Each landing leg of a 21 kg drone is screwed on from below, through a 2 mm aluminium belly plate, and this part gives the screws their thread. It lies on the plate inside an upright square box, 57 mm wide inside, which is closed afterwards so that no tool reaches in. From the box's centre, with y pointing outboard, the four M4 screws stand at (±21, 14) and (±9, -4) mm, and four M4 tie rods pass at (±26.3, ±26.3). A tube crosses the box 15 mm above the plate. In the hardest landing the leg levers on the box's outer wall and pulls each inner screw with about 2.4 kN and each outer one with 1.1 kN. A damaged leg bracket is changed in the field, so the threads may see repeated use. We need 100 a year.

Two millimetres of belly plate would give an M4 screw fewer than three threads, and loose nuts cannot be held in a closed box. A tapped plate solves both. I make it 5 mm thick, which is 1.25 screw diameters and about seven threads. At 2.4 kN the M4 screw itself sees about 270 MPa on its 8.8 mm² stress area, within the 450 MPa that a common stainless screw takes.

The material is 7075-T6, because its threads stand repeated use better than a softer grade. Laser cutting gives the outline, and the four holes are drilled and tapped in a jig.

The outline is 56.4 mm square, 0.3 mm clear of the box on each side. It spreads the pull over the plate almost to the box's walls. The corners are cut away by 8 mm arcs round the tie rods, which leaves 2 mm all round each rod. The plate is bonded down, so it stays in place when a leg's bracket is off.

The model, in CadQuery:

```python
"""Leg doubler. y runs outward."""

import cadquery as cq

BOX_R = 135
TIE_AT = 26.3
DOUBLER_W, DOUBLER_T, DOUBLER_NOTCH = 56.4, 5, 8  # tapped for a leg's screws, inside its box
LEG_Y = 149
BRACKET_SCREWS = [(21, 0), (-21, 0), (9, -18), (-9, -18)]  # y runs outward: the splay pulls on the inner screws, and presses the rim under the box's outer wall


def corners(x, y):
    return [(x, y), (-x, y), (-x, -y), (x, -y)]


DOUBLER_HOLES = [(x, LEG_Y - BOX_R + y) for x, y in BRACKET_SCREWS]

doubler = (
    cq.Workplane("XY")
    .rect(DOUBLER_W, DOUBLER_W)
    .extrude(DOUBLER_T)
    .faces(">Z")
    .workplane(origin=(0, 0, 0))
    .pushPoints(corners(TIE_AT, TIE_AT))
    .hole(DOUBLER_NOTCH)
    .pushPoints(DOUBLER_HOLES)
    .hole(4)
)

result = doubler
```
